- Two of these hold a gripper's flat palm square on a turning disc, one on each face of the palm.
- Datum: centre of the disc's front face; x forward along the roll axis, z square to the palm.
- Disc: 25 mm diameter, with M3 threads at z = 8.5 and -8.5.
- Palm: 3 mm thick, centred on z = 0, starting at x = 0.5. It has M3 clearance holes at x = 9.5, y = -5.5 and 5.5.
- Gear teeth sweep over these two screws at z = 7. The screw heads are 2.4 mm high.
- Load: the hand and its work put 0.13 N m on the disc.
- Nothing should stand out beyond the disc's rim.
- Volume: 4,000 a year.

The height under the gear teeth sets the thickness. From the palm's face at 1.5 mm to the teeth at 7 mm there are 5.5 mm, and the screw head takes 2.4. A 2 mm sheet leaves 1.1 mm, while 3 mm would leave only 0.1. So it is a laser-cut angle of 2 mm 5052 with one bend of 2 mm radius.

The base is 21 mm wide and reaches 13 mm forward, with two 3.4 mm holes. The flange follows the disc's 12.5 mm radius, so nothing stands out. Its single hole is drilled after bending, which keeps its height true to the base.

The two flange screws are 17 mm apart, so 0.13 N m pulls with about 8 N. Acting 5 mm above the base, that bends the 21 mm wide flange with 8 x 5 / 14 = 3 N/mm².

CAD program (build123d, mm):

```python
"""Palm angle. x = 0 is the disc's front face; z = 0 is the palm's face, 1.5 above the disc's centre."""

from build123d import *

plate_t = 3
m3_clear = 3.4
mini_collar_top = 11
fork_l = 49
hub_l = 4.5
hub_disc_d = 25
hub_disc_t = 3
hub_x = fork_l + mini_collar_top
disc_x = hub_x + hub_l + hub_disc_t
angle_t, angle_r, angle_l, angle_w = 2, 2, 13, 21
angle_screw_x, angle_screw_y = 77, 5.5
angle_flange_screw_z = 8.5


def bend_section(t, r, way):
    """A right-angle bend that leaves the flat at the origin toward way * x and rises."""
    with BuildSketch() as section:
        with Locations((0, t + r)):
            Circle(t + r)
            Circle(r, mode=Mode.SUBTRACT)
        Rectangle(t + r, t + r, align=(Align.MIN if way > 0 else Align.MAX, Align.MIN), mode=Mode.INTERSECT)
    return section.sketch


angle_bend_x = angle_t + angle_r
angle_screws = [(angle_screw_x, -angle_screw_y), (angle_screw_x, angle_screw_y)]


def angle_base():
    with BuildSketch() as base:
        with Locations((angle_bend_x, 0)):
            Rectangle(angle_l - angle_bend_x, angle_w, align=(Align.MIN, Align.CENTER))
        fillet(base.vertices().group_by(Axis.X)[-1], 1.5)
        with Locations(*[(x - disc_x, y) for x, y in angle_screws]):
            Circle(m3_clear / 2, mode=Mode.SUBTRACT)
    return base.sketch


def angle_flange():
    """About the roll axis, from the end of the bend out to the rim of the roll disc."""
    with BuildSketch() as flange:
        with Locations((plate_t / 2 + angle_bend_x, 0)):
            Rectangle(hub_disc_d, angle_w, align=(Align.MIN, Align.CENTER))
        Circle(hub_disc_d / 2, mode=Mode.INTERSECT)
    return flange.sketch


base, flange, bend = angle_base(), angle_flange(), bend_section(angle_t, angle_r, -1)
upright = Plane((0, 0, -plate_t / 2), x_dir=(0, 0, 1), z_dir=(1, 0, 0))
with BuildPart() as angle:
    extrude(base, angle_t, dir=(0, 0, 1))
    with BuildSketch(Plane.XZ):
        with Locations((angle_bend_x, 0)):
            add(bend)
    extrude(amount=angle_w / 2, both=True)
    with BuildSketch(upright):
        add(flange)
        with Locations((angle_flange_screw_z, 0)):
            Circle(3.2 / 2, mode=Mode.SUBTRACT)
    extrude(amount=angle_t)

result = angle.part
```
